The robot hand looks ahead with an ultrasonic module at the front of its base. We need the face that holds and protects it.

Take the middle between the module's two eyes as datum; it sits 20.5 mm above the deck. The board is 45 x 21 mm. On its front are two cans, 16 mm in diameter and 12 mm long, centred 13 mm to each side. A crystal 10 x 3.7 mm, standing 3.5 mm high, lies 7 mm below the datum. A row of solder joints lies 8.5 mm above it, within 10.5 x 3 mm and 2 mm high. M2 fixing holes are at ±20.5 across and ±8.5 up. A bracket behind the board shares the lower two screws and holds the whole head to the deck.

Pupils will poke it. The cans must look out freely. 400 a year.

If the board lies flat against this face, the screws clamp it without bending it. Everything on its front then needs an opening: two 16.3 mm holes for the cans, a 10.5 x 4.2 mm slot for the crystal and an 11 x 3.5 mm slot for the solder joints. The thinnest web, between the crystal's slot and a can's hole, is 1.8 mm.

The sheet is 3 mm acrylic, laser-cut. The cans stand 9 mm out of it, so nothing shades them.

The plate is 56 mm wide, 5.5 mm beyond the board on each side, so a poking finger meets acrylic before the board's edge. Its lower edge reaches the deck, which supports it directly. Four 2.4 mm holes match the board, and the lower two line up with the bracket. The top edge is 40 mm above the deck, with a pointed ear to 46 mm at each side; the ears carry nothing.

The model, in CadQuery:

```python
"""Sensor plate. The origin is at deck level, in the middle of the lower edge; the datum between the eyes is at y = SENSOR_Z.
The board lies against z = 0, and the cans look toward +z."""

import cadquery as cq

THIN = 3
SLOT_PLAY = 0.3
CLEAR = {2: 2.4, 2.5: 2.9, 3: 3.6, 4: 4.3}
SENSOR_Z = 20.5
SENSOR_SIDE = [(21, 0), (28, 10), (28, 47), (20, 40)]
RANGER_HOLES = [(x, y) for x in (-20.5, 20.5) for y in (-8.5, 8.5)]
TRANSDUCER_D = 16
TRANSDUCER_PITCH = 26
CRYSTAL_AT, CRYSTAL, HEADER_AT, HEADER = -7, (10, 3.7), 8.5, (10.5, 3)


def both_sides(right):
    """A symmetric outline from its right half."""
    return right + [(-x, y) for x, y in reversed(right)]


plate = (
    cq.Workplane("XY")
    .polyline(both_sides(SENSOR_SIDE))
    .close()
    .extrude(THIN)
    .edges("|Z")
    .fillet(0.8)
    .faces(">Z")
    .workplane(origin=(0, SENSOR_Z, 0))
    .rarray(TRANSDUCER_PITCH, 1, 2, 1)
    .hole(TRANSDUCER_D + SLOT_PLAY)
    .pushPoints(RANGER_HOLES)
    .hole(CLEAR[2])
)
for at, (w, h) in ((CRYSTAL_AT, CRYSTAL), (HEADER_AT, HEADER)):
    plate = plate.pushPoints([(0, at)]).slot2D(w + 0.5, h + 0.5).cutThruAll()

result = plate
```
